We need 2,000 pistons a year for a double-acting air gripper with a 32 mm anodised bore, 5.1 mm of travel and up to 0.6 MPa on either side. From the piston's rear face at the closed end of travel, the end of a 9.94 mm rod sits at 5.5 mm, a 17 mm boss on the cylinder's front wall begins at 12.1 mm and should act as the opening stop, and the wall itself is at 16.9 mm. The piston carries a 32 × 24 × 2.6 mm two-lobed seal and a slit magnet ring, 31 × 20 × 4 mm, and an M5 bolt from the rear, with an 8.4 mm head that seals on its rim and bears at 3.8 mm, clamps it to the rod.

Turned 6061-T6 keeps the moving mass low, and hard anodising lets the piston slide directly in the bore.

The boss takes up the middle of the cylinder, so the front is hollowed to 17.6 mm. The hollow's floor lies at 7.0 mm, and 12.1 − 7.0 gives the 5.1 mm of travel before it lands on the boss. At 11.6 mm long, the piston's rim then still clears the wall by 0.2 mm.

Seal and magnet lie in grooves 3.2 and 4.2 mm wide. Between them a land 31.9 mm across and 1.5 mm wide does the guiding; the rims beyond are only 31 mm and stay off the bore. The magnet's groove leaves a 1.2 mm wall round the hollow.

A 10 mm counterbore centres the rod. The bolt's head sits in an 8.5 mm bore, and the 1.7 mm web between them is what it clamps.

The model, in FreeCAD:

```python
"""Piston, with its rear face on z = 0 and its front toward +Z.

CAP_STEP_Z, BORE_FLOOR_Z, BOSS_Z and PISTON_Z are heights above the gripper's rear face, which lies 7.5 behind the closed piston's.
"""

import FreeCAD as App
import Part
from FreeCAD import Vector

LEAD = 0.3  # lead-in chamfer
BORE = 32
CAP_STEP_Z = 7.1
SEAL_LEAD = (0.3, 0.7)  # radial and axial size of a lead-in that a small seal passes
BORE_FLOOR_Z = 24.4
BOSS_D, BOSS_H = 17, 4.8
ROD_BORE = 10  # the counterbore that centres the rod
BOSS_Z = BORE_FLOOR_Z - BOSS_H
STROKE = 5.1  # the piston's travel, from closed to open
PISTON_Z = CAP_STEP_Z + 0.4
PISTON_L = 11.6
PISTON_D = BORE - 0.1  # the guiding land
PISTON_RIM_D = 31
PISTON_PAD_D, PISTON_PAD_H = 20, 0.3
SEAL_GROOVE_AT, SEAL_GROOVE_W, SEAL_GROOVE_D = 1.8, 3.2, 24
MAGNET_GROOVE_AT, MAGNET_GROOVE_W, MAGNET_GROOVE_D = 6.5, 4.2, 20
HOLLOW_D = BOSS_D + 0.6
HOLLOW_AT = BOSS_Z - STROKE - PISTON_Z  # its floor stops the opening stroke on the boss
ROD_SEAT_AT = HOLLOW_AT - 1.5
BOLT_SEAT_D, BOLT_SEAT_AT = 8.5, 3.8
BOLT_HOLE = 5.3  # ISO 273 fine


def half_section(points):
    """A closed outline of (radius, height) points, to revolve about Z."""
    return Part.Face(Part.makePolygon([Vector(r, 0, z) for r, z in points + points[:1]]))


rim, land, seat, rod, hollow = PISTON_RIM_D / 2, PISTON_D / 2, BOLT_SEAT_D / 2, ROD_BORE / 2, HOLLOW_D / 2
seal_end, magnet_end = SEAL_GROOVE_AT + SEAL_GROOVE_W, MAGNET_GROOVE_AT + MAGNET_GROOVE_W
outside = [(PISTON_PAD_D / 2, 0), (PISTON_PAD_D / 2 + PISTON_PAD_H, PISTON_PAD_H), (rim - LEAD, PISTON_PAD_H), (rim, PISTON_PAD_H + LEAD),
           (rim, SEAL_GROOVE_AT), (SEAL_GROOVE_D / 2, SEAL_GROOVE_AT), (SEAL_GROOVE_D / 2, seal_end), (land, seal_end),
           (land, MAGNET_GROOVE_AT), (MAGNET_GROOVE_D / 2, MAGNET_GROOVE_AT), (MAGNET_GROOVE_D / 2, magnet_end), (rim, magnet_end),
           (rim, PISTON_L - LEAD), (rim - LEAD, PISTON_L)]
inside = [(hollow + LEAD, PISTON_L), (hollow, PISTON_L - LEAD), (hollow, HOLLOW_AT), (rod + LEAD, HOLLOW_AT), (rod, HOLLOW_AT - LEAD),
          (rod, ROD_SEAT_AT), (BOLT_HOLE / 2, ROD_SEAT_AT), (BOLT_HOLE / 2, BOLT_SEAT_AT), (seat, BOLT_SEAT_AT), (seat, SEAL_LEAD[1]), (seat + SEAL_LEAD[0], 0)]
piston = half_section(outside + inside).revolve(Vector(0, 0, 0), Vector(0, 0, 1), 360)

result = piston
Part.show(result)
```
